One crank in a toggle clamp turns through 93° on this pin, up to a million times between overhauls. The crank is 10 mm thick, sits midway between two walls 20.4 mm apart and has a 10 H7 bore; pin and crank must turn as one and stay in the middle. Each wall holds a bronze bush flush with its inner face, with a 10 H7 bore 10 mm long, in a blind seat whose floor closes the bush's outer end. The crank loads the pin with 2.5 kN at the clamping point. Beside the crank, the eyes of two links swing round the pin and come within 6.5 mm of its axis. The maker needs 600 a year.

Two jobs ask for two fits on one 10 mm pin. The middle is ground to 10.02 mm and pressed into the crank; the ends are ground to 9.96 mm and turn in the bushes. Since the leading end is the thinner one, it slides through the crank's bore before the press fit begins.

A collar on one side stops the crank in its place. It is 12 mm across, which leaves 0.5 mm to the passing links, and 5 mm long, which keeps it 0.2 mm from its bush. The pin is 40 mm long over all, and the seats' floors are 40.4 mm apart: they keep pin and crank within 0.2 mm of the middle both ways.

Each bush takes 1.25 kN over 10 x 10 mm, or 12.5 MPa. At the crank's face the pin bends by 1,250 N x 10.2 mm, about 130 MPa. 16MnCr5 is turned, case-hardened and ground: the hard skin runs in the bronze, and the core stays tough.

CAD program (CadQuery, mm):

```python
"""Pivot pin. It is pressed into the crank up to its collar."""

from itertools import accumulate
import cadquery as cq

CAVITY = 10.2  # half the width of the toggle's room
PIVOT_D = 10
PRESS = 0.02
RUN = 0.04
BUSH_L = 10
COLLAR_D = 12
PIN_EDGE = 0.5
CRANK_T = 10
LINK_GAP = 0.2


PIVOT_STEPS = ((PIVOT_D - RUN, CAVITY + BUSH_L - LINK_GAP - CRANK_T / 2), (PIVOT_D + PRESS, CRANK_T),
               (COLLAR_D, CAVITY - LINK_GAP - CRANK_T / 2), (PIVOT_D - RUN, BUSH_L))


def step_ends(steps):
    """Where the steps begin and end, from the pin's middle."""
    ends = list(accumulate((length for _, length in steps), initial=0))
    return [z - ends[-1] / 2 for z in ends]


ends = step_ends(PIVOT_STEPS)

profile = [(0, ends[0])]
for (d, _), bottom, top in zip(PIVOT_STEPS, ends, ends[1:]):
    profile += [(d / 2, bottom), (d / 2, top)]
profile.append((0, ends[-1]))

result = (
    cq.Workplane("XZ")
    .polyline(profile)
    .close()
    .revolve(360, (0, 0, 0), (0, 1, 0))
    .faces("<Z or >Z")
    .edges("%CIRCLE")
    .chamfer(PIN_EDGE)
)
```
